Fourteen 15 mL tubes, 16.9 mm across, need guiding in the upper part of a centrifuge bucket, 107 mm in bore, by a part that rests on a moulded base at the datum plane. Ten tubes stand on a 41 mm radius from 90 degrees and four on 17 mm from 0 degrees, with the undersides of their 22 mm caps 48 mm above the datum; at speed the outer ones pull sideways with up to 170 N each, but their thrust goes into the base. The base keys in with three tapering tabs, 12 mm wide, 6 high and 2 thick, at 0, 108 and 252 degrees, and a central 4 mm rod holds the part down with a flange 34.2 mm above the datum. Users drop tubes in from above, autoclave it at 121 C, and need 6,000 a year.

This part guides but carries no thrust, so plain polypropylene will do, and it bears the autoclave. Injection moulding makes all fourteen places in one shot.

Each tube runs in a sleeve the full 34 mm high, so it cannot miss its place in the base. The bore is narrowest, 17.2 mm, at 20 mm above the datum and opens both ways at 0.6 degrees, because cores from above and below meet there. At the deck it is still under 17.5 mm, with a 0.5 mm lead-in above.

The deck is 3 mm, and under it the sleeves are 2.1 mm and the ribs between them 2.8 mm, hollowed from below to keep walls even. Draft thins the sleeves to 1.7 mm and the ribs to 2.2 mm at the datum. Tapering down from 106.4 mm across, the part has at most 0.7 mm of room a side, so the bucket backs it against the sideways pull.

Notches take the tabs with 0.2 mm of play. The rod's hole is 4.4 mm. A shallow index notch marks the deck's edge.

The part in CadQuery (millimetres):

```python
"""Adapter top 15."""

from itertools import combinations
from math import atan2, cos, degrees, dist, radians, sin, tan
import cadquery as cq

BORE_R = 53.5
ADAPTER_R, ADAPTER_TOP, EDGE_R, LEAD_IN = BORE_R - 0.3, 34, 1, 0.5
INDEX_AT = 288  # a notch near the edge, between two outer places
JOINT_Z, WAIST_Z, DRAFT = 0, 20, 0.6
DECK_T, SKIRT_T, SLEEVE_T, RIB_T, CELL_R = 3, 2.4, 2.2, 2.8, 1
TAB_W, TAB_H, PLAY = 12, 6, 0.2
TAB_AT = (0, 108, 252)  # spaced so that the top fits one way only
ROD_HOLE = 4.4
TUBE = dict(hole=17.2, pitch=24)
OUTER_15, INNER_15 = 41, 17
LEAN = tan(radians(DRAFT))


def ring(radius, count, start=0):
    return [(radius * cos(radians(start + 360 * k / count)), radius * sin(radians(start + 360 * k / count))) for k in range(count)]


def turned(profile):
    """A body of revolution through corners (r, z)."""
    return cq.Workplane("XZ").polyline(profile).close().revolve(360, (0, 0, 0), (0, 1, 0))


PLACES = ring(OUTER_15, 10, 90) + ring(INNER_15, 4)


def tab(angle):
    """A wedge by which the rim of an adapter's base keys into its top."""
    low, high = TAB_W / 2 + PLAY, TAB_W / 2 - 1 + PLAY
    top = JOINT_Z + TAB_H + PLAY
    return (
        cq.Workplane("YZ")
        .workplane(offset=ADAPTER_R - 4)
        .polyline([(low, JOINT_Z), (high, top), (-high, top), (-low, JOINT_Z)])
        .close()
        .extrude(5)
        .rotate((0, 0, 0), (0, 0, 1), angle)
    )


def neighbours():
    return [(a, b) for a, b in combinations(PLACES, 2) if dist(a, b) < 1.25 * TUBE["pitch"]]


def cells(low, high):
    """The hollows between sleeves, ribs and skirt, open below."""
    sleeves = (
        cq.Workplane("XY", origin=(0, 0, low))
        .pushPoints(PLACES)
        .circle(TUBE["hole"] / 2 + SLEEVE_T + CELL_R)
        .extrude(-1)
    )
    plate = (
        cq.Workplane("XY", origin=(0, 0, low))
        .circle(ADAPTER_R - SKIRT_T - CELL_R)
        .extrude(-1)
        .cut(sleeves)
    )
    for a, b in neighbours():  # a rib ties each sleeve to the next
        rib = (
            cq.Workplane("XY")
            .rect(dist(a, b), RIB_T + 2 * CELL_R)
            .extrude(-1)
            .rotate((0, 0, 0), (0, 0, 1), degrees(atan2(b[1] - a[1], b[0] - a[0])))
            .translate(((a[0] + b[0]) / 2, (a[1] + b[1]) / 2, low))
        )
        plate = plate.cut(rib)
    return (
        plate.faces(">Z")
        .wires()
        .toPending()
        .offset2D(CELL_R + (high - low) * LEAN, "arc")
        .extrude(high - low, combine=False, taper=DRAFT)
    )


def make_adapter_top():
    hole, neck = TUBE["hole"] / 2, ADAPTER_TOP - LEAD_IN
    mouth = hole + (neck - WAIST_Z) * LEAN

    # its sleeves reach down into the bucket, whose bore backs them at speed
    top = turned([
        (0, JOINT_Z),
        (ADAPTER_R - (ADAPTER_TOP - JOINT_Z) * LEAN, JOINT_Z),
        (ADAPTER_R, ADAPTER_TOP),
        (0, ADAPTER_TOP),
    ])
    top = top.faces(">Z").edges().fillet(EDGE_R)

    top = top.cut(cells(JOINT_Z, ADAPTER_TOP - DECK_T))
    for angle in TAB_AT:
        top = top.cut(tab(angle))

    bore = turned([
        (0, JOINT_Z),
        (hole + (WAIST_Z - JOINT_Z) * LEAN, JOINT_Z),
        (hole, WAIST_Z),
        (mouth, neck),
        (mouth + LEAD_IN, ADAPTER_TOP),
        (0, ADAPTER_TOP),
    ])
    for x, y in PLACES:
        top = top.cut(bore.translate((x, y, 0)))

    index = (
        cq.Workplane("XY")
        .box(5, 1, 0.8)
        .translate((ADAPTER_R - 5, 0, ADAPTER_TOP))
        .rotate((0, 0, 0), (0, 0, 1), INDEX_AT)
    )
    rod_hole = cq.Workplane("XY", origin=(0, 0, ADAPTER_TOP)).circle(ROD_HOLE / 2).extrude(-DECK_T)
    return top.cut(index).cut(rod_hole)


result = make_adapter_top()
```
